This part holds a frameless motor on the deck of a robot joint. Heights are from the deck, up positive.

The deck has a Ø127 bore and a Ø148 seat. Gear grease lies below and must stay there. The stator is Ø115, from 4 to 70, with its bare stack from 12 to 62; it is glued in. An end plate sits at 72 and centres in the same Ø115.

The shaft's front bearing, 58 mm outside and 7 wide, starts at −2.5 and must float on a 1.5 mm wave washer below it. A 45 × 52 × 4 shaft seal fills −9 to −5. Four M5 screws pass from end plate to deck on radius 68.5, at ±30° and ±150°; a 4 mm dowel at −90° clocks each end.

Cables rise at x = 76 and need 4 mm. Motor leads leave toward them at 64, in a 16 mm grommet. Peak motor torque is 12 N·m. Yearly need: 800.

Everything here shares one axis, and the stator's heat has to reach the housing. So it is one turned piece of 6061 aluminium, with the cable flat and lead slot milled afterwards.

The outside is Ø146. It just encloses the M5 holes, with 1.75 mm of metal beyond them, and fits the Ø148 seat. The Ø115 bore stops at a 1 mm ledge at height 12, so the stack sets its own height when it is glued.

A 9 mm spigot enters the deck's bore with 0.05 mm play on the diameter and carries a groove for a 1.5 mm O-ring. Inside it, a 1 mm lip separates the seal's seat from the Ø58 bearing seat. The wave washer rests on that lip, and the bearing can slide.

A flat at x = 72 lets the cables pass. The lead slot is 16 mm wide and open at the top, so the leads drop in with the stator and needn't be threaded through a hole.

The part in build123d (millimetres):

```python
"""Shoulder stator carrier. The deck, from which the brief measures heights, lies at z = 6 here; up is +z."""

import math
from dataclasses import dataclass
from build123d import *

SLIP = 0.025  # off the radius of a pilot
SOFT_PRESS = 0.2  # on the radius of a rubber part in its hole
LEAD = 0.5  # lead-in chamfer
CLEAR = {3: 3.4, 4: 4.5, 5: 5.5, 6: 6.6, 8: 9, 10: 11, 16: 17.5}
GROOVE_DEPTH = 1.15
GROOVE_WIDTH = 2
KEY_PIN = (4, 10)
COLLAR = 4  # from a drum's end to the next link
RUNNING_GAP = 1
CAP_WALL = 2.5
CAP_PILLAR = 32
SEAL_SHOULDER = 1
SEAL_WIDTH, SEAL_LIP = 4, 3.5  # motor shaft seal
CARRIER_FLOOR, CARRIER_SPIGOT, MOTOR_ANGLE = 3.5, 9, 30
END_PLATE = 9
WAVE_GAP = 1.5
BOARD = 1.6
BOARD_PILLAR = 26
CORE_GAP = 0.1
PLUG_ENTRY = 4
RISER_GAP = 4


@dataclass(frozen=True)
class Plug:
    """A keyed header with its plug latched in; x runs along its leads, y along its row of pins"""
    name: str
    sold_as: str
    grams: float
    size: tuple
    poles: int = 0
    pitch: float = 1.8
    hole: float = 0
    rows: int = 1


POWER_PLUG = Plug("Power plug", "keyed 2-pole header and plug 60 V 50 A", 11, (28, 16, 8.5), 2, 7.2, 2.8)
LARGE_MOTOR_PLUG = Plug("Large motor plug", "keyed 3-pole header and plug 60 V 80 A", 24, (30, 30, 11), 3, 10, 3.6)
DATA_PLUG = Plug("Data plug", "keyed 10-pole header and plug 60 V 2 A", 1, (10, 10, 7), 10, 1.5, 0.7, 2)


@dataclass(frozen=True)
class Bundle:
    """Loose fine-strand PTFE cores with no common jacket, evenly spaced round one centre line"""
    name: str
    d: float
    colours: tuple
    bend: float  # least radius of the centre line

    ring_r = property(lambda b: (b.d + CORE_GAP) / 2 / math.sin(math.pi / len(b.colours)))
    width = property(lambda b: 2 * b.ring_r + b.d)
    thick = property(lambda b: b.d if len(b.colours) == 2 else b.width)


POWER = Bundle("Power", 4, ("red", "black"), 14.5)


@dataclass(frozen=True)
class Coil:
    """The slack beyond a joint's output, which shares its twist with the hollow shaft"""
    bend: float
    turns: float
    spread: float  # outward, a turn
    drop: float  # along the axis, a turn

    start = property(lambda c: -135 - 360 * c.turns)


@dataclass(frozen=True)
class Seam:
    """A spigot in a socket, held by radial countersunk screws under a rubber band."""
    name: str
    r: float
    socket_r: float
    width: float
    spigot_wall: float
    screw: int
    screw_length: int
    count: int
    screw_at: float  # from the socket's rim


@dataclass(frozen=True)
class Size:
    """One size of joint. z runs from the output to the cap, x along the neck, and z = 0 is the neck's axis."""
    name: str
    r: float
    wall: float
    end: float
    top: float
    waist: tuple
    split: float
    tilt: float
    crown: float
    notch_r: float
    output: Seam
    neck: Seam
    neck_face: float
    blend: float
    mouth: float
    land_r: float  # on which the output seal runs
    bearing_r: float
    race_r: float
    pilot_r: float
    bearing_width: float
    pitch_r: float
    cup_length: float
    boss_r: float
    boss: float
    spline_r: float
    ring_width: float
    spacer_r: float
    spacer: str
    gear_screws: tuple  # thread, length, count, circle's radius
    output_screws: tuple
    motor_screws: tuple
    gear_pin: tuple  # dowels: diameter, length
    output_pin: tuple
    deck: float
    stator_r: float
    stator_bore_r: float
    stator_length: float
    stack: float
    rotor_bore_r: float
    carrier_r: float
    journal_r: float
    ball_r: float
    shaft_bore_r: float
    tube_r: float
    tube_bore_r: float
    key: tuple  # width, length
    clip: tuple  # DIN 471: groove's radius, thickness
    bore_clip: tuple  # lugless ring in a DIN 472 groove: the same, and its radial wall
    wave: float  # bearing spring's strip
    tube_ball: tuple  # the cable tube's bearing: inner and outer radius, width
    hub_bore_r: float
    tail_r: float
    press: float  # on the radius of the brake collar's and the cable tube's seats
    nut_thread: int
    disc: tuple  # brake spring: thickness, free height
    motor_plug: Plug
    power_plug: Plug
    heat_block: tuple
    heat_bosses: tuple  # spacing, count
    bridge_pitch: float
    lead_way: float
    pillar_r: float
    board_pillar_r: float
    riser_x: float
    tie_at: float
    power: Bundle
    coil: Coil
    motor_lead: float

    bearing_z = property(lambda s: s.end + s.mouth)
    cup_z = property(lambda s: s.bearing_z + s.bearing_width)
    gear_top = property(lambda s: s.cup_z + s.cup_length)
    ring_z = property(lambda s: s.gear_top - s.ring_width)
    cam_top = property(lambda s: s.gear_top - RUNNING_GAP)
    key_z = property(lambda s: (s.ring_z + s.cam_top) / 2)
    cam_seat_r = property(lambda s: s.journal_r - 0.5)
    tail_seal_z = property(lambda s: s.cup_z + s.boss - SEAL_WIDTH)
    tail_seal_r = property(lambda s: s.tail_r + (SEAL_LIP if s.tail_r > 12 else 3))
    gear_head_z = property(lambda s: s.gear_top + s.deck - 2 - s.gear_screws[1])
    flange_z = property(lambda s: s.end - COLLAR + 1)
    deck_top = property(lambda s: s.gear_top + s.deck)
    deck_bore_r = property(lambda s: s.pitch_r)  # the wave generator passes it
    seal_bore_r = property(lambda s: s.bearing_r + SEAL_SHOULDER)
    seal_width = property(lambda s: s.mouth - 3)
    rise = property(lambda s: s.r * math.tan(math.radians(s.tilt)))
    skirt_z = property(lambda s: s.split - s.rise - 5)
    spring_z = property(lambda s: s.deck_top - CARRIER_SPIGOT + SEAL_WIDTH + 1)
    front_bearing_z = property(lambda s: s.spring_z + WAVE_GAP)
    stator_z = property(lambda s: s.deck_top + CARRIER_FLOOR + 0.5)
    stack_z = property(lambda s: s.stator_z + (s.stator_length - s.stack) / 2)
    lead_z = property(lambda s: s.stack_z + s.stack + s.motor_lead / 2)
    lead_x = property(lambda s: max(s.riser_x, s.stator_r + 4 * s.motor_lead))  # room for the motor's leads to bend up
    plate_z = property(lambda s: s.stator_z + s.stator_length + 2)
    plate_top = property(lambda s: s.plate_z + END_PLATE)
    flat_x = property(lambda s: s.riser_x - RISER_GAP)
    pin_r = property(lambda s: s.ball_r + 13)
    hub_seat_r = property(lambda s: s.nut_thread / 2 - 1)
    heat_y = property(lambda s: -s.journal_r - 12.5)
    board_z = property(lambda s: s.plate_top + BOARD_PILLAR)
    plug_z = property(lambda s: s.board_z + BOARD + PLUG_ENTRY)
    notch_z = property(lambda s: s.plate_top + CAP_PILLAR + CAP_WALL)
    neck_plug_x = property(lambda s: s.riser_x - s.power.bend - 0.5)
    power_y = property(lambda s: (s.motor_plug.size[1] + s.power_plug.size[1]) / 2 + 1)
    data_y = property(lambda s: -(s.motor_plug.size[1] + DATA_PLUG.size[1]) / 2 - 1)


LARGE_SEAM = Seam("Large", r=90, socket_r=82, width=20, spigot_wall=12, screw=6, screw_length=16, count=24, screw_at=12)
SHOULDER = Size(
    "Shoulder", r=96, wall=7, end=-108, top=132, waist=(-20, -108), split=75, tilt=17, crown=6, notch_r=5,
    output=LARGE_SEAM, neck=LARGE_SEAM, neck_face=128, blend=12,
    mouth=9, land_r=80, bearing_r=85.5, race_r=62, pilot_r=24, bearing_width=26,
    pitch_r=63.5, cup_length=64, boss_r=48, boss=14, spline_r=85, ring_width=22, spacer_r=67.5, spacer="structural steel S355",
    gear_screws=(8, 95, 12, 75), output_screws=(10, 50, 12, 39), motor_screws=(5, 90, 4, 68.5), gear_pin=(8, 40), output_pin=(5, 35), deck=15,
    stator_r=57.5, stator_bore_r=37, stator_length=66, stack=50, rotor_bore_r=25, carrier_r=73,
    journal_r=22.5, ball_r=29, shaft_bore_r=18, tube_r=17, tube_bore_r=14.5, key=(3, 12),
    clip=(20.75, 1.75), bore_clip=(30.5, 2, 4.4), wave=0.7, tube_ball=(15, 18.5, 4), hub_bore_r=12, tail_r=20, press=0.04, nut_thread=42, disc=(1.25, 2.3),
    motor_plug=LARGE_MOTOR_PLUG, power_plug=POWER_PLUG, heat_block=(68, 30), heat_bosses=(20, 4), bridge_pitch=20, lead_way=16,
    pillar_r=76, board_pillar_r=48, riser_x=76, tie_at=19, power=POWER, coil=Coil(POWER.bend, 2.5, 11, 5.5), motor_lead=4)
DOWN = (Align.CENTER, Align.CENTER, Align.MAX)
FLIP = Rot(180, 0, 0)


def chamfered(points):
    """A closed outline of (r, z) corners; a third number chamfers its corner."""
    out = []
    for before, corner, after in zip(points[-1:] + points[:-1], points, points[1:] + points[:1]):
        here = Vector(*corner[:2])
        ends = [here + (Vector(*p[:2]) - here).normalized() * corner[2] for p in (before, after)] if corner[2:] else [here]
        out += [(p.X, p.Y) for p in ends]
    return out


def half_section(points):
    with BuildSketch(Plane.XZ) as sketch:
        with BuildLine():
            Polyline(chamfered(points), close=True)
        make_face()
    return sketch.sketch


def groove(r, z):
    """An O-ring's groove in a pilot, about the height z."""
    z0, z1 = z - GROOVE_WIDTH / 2, z + GROOVE_WIDTH / 2
    return [(r - SLIP, z0), (r - GROOVE_DEPTH, z0), (r - GROOVE_DEPTH, z1), (r - SLIP, z1)]


def circle_of(r, count, z=0, start=0):
    return [Rot(0, 0, start + k * 360 / count) * Pos(r, 0, z) for k in range(count)]


def radial(r, z, angle):
    """A place on a drum, with its z pointing outward."""
    return Rot(0, 0, angle) * Pos(r, 0, z) * Rot(0, 90, 0)


def motor_pin_place(s, z):
    return Pos(0, -s.motor_screws[3], z)


def motor_places(s, z):
    return [p for side in (1, -1) for p in circle_of(s.motor_screws[3], s.motor_screws[2] // 2, z, side * MOTOR_ANGLE)]


def drill(places, d, depth, above=0):
    """Holes down the z of each place; on a curved face they start a little above it."""
    with Locations(*[p * Pos(0, 0, above) for p in places]):
        Cylinder(d / 2, depth + above, align=DOWN, mode=Mode.SUBTRACT)


def stator_carrier_outline(s):
    """The front bearing floats in its seat, on the wave washer."""
    tip, floor, seal_r = s.deck_top - CARRIER_SPIGOT, s.deck_top + CARRIER_FLOOR, s.journal_r + SEAL_LIP
    lip_r = seal_r - 0.5
    return [(seal_r, tip, LEAD), (s.deck_bore_r - SLIP, tip, LEAD), *groove(s.deck_bore_r, tip + 3), (s.deck_bore_r - SLIP, s.deck_top),
            (s.carrier_r, s.deck_top, LEAD), (s.carrier_r, s.plate_z, LEAD), (s.stator_r, s.plate_z, LEAD), (s.stator_r, s.stack_z),
            (s.stator_r - 1, s.stack_z), (s.stator_r - 1, floor), (s.ball_r, floor, LEAD), (s.ball_r, s.spring_z),
            (lip_r, s.spring_z), (lip_r, tip + SEAL_WIDTH), (seal_r, tip + SEAL_WIDTH)]


def lead_place(s):
    """The round end of the slot in the carrier's rim, into which the stator's leads drop."""
    return radial(s.flat_x, s.plate_z - SOFT_PRESS - s.lead_way / 2, 0)


def cable_flat(s):
    """A flat on carrier and end plate lets the cables pass."""
    with Locations((s.flat_x, 0, s.deck_top)):
        Box(s.r, 2 * s.r, s.plate_top - s.deck_top, align=(Align.MIN, Align.CENTER, Align.MIN), mode=Mode.SUBTRACT)


s = SHOULDER

with BuildPart() as carrier:
    revolve(half_section(stator_carrier_outline(s)), Axis.Z)
    cable_flat(s)
    with BuildSketch(Plane(lead_place(s))):
        SlotCenterPoint((-s.lead_way, 0), (0, 0), s.lead_way)
    extrude(amount=s.stator_r - s.flat_x - 2, mode=Mode.SUBTRACT)
    drill(motor_places(s, s.plate_z), CLEAR[s.motor_screws[0]], s.plate_z - s.deck_top)
    drill([motor_pin_place(s, s.plate_z), motor_pin_place(s, s.deck_top) * FLIP], KEY_PIN[0], KEY_PIN[1] / 2 + 1)

result = carrier.part
```
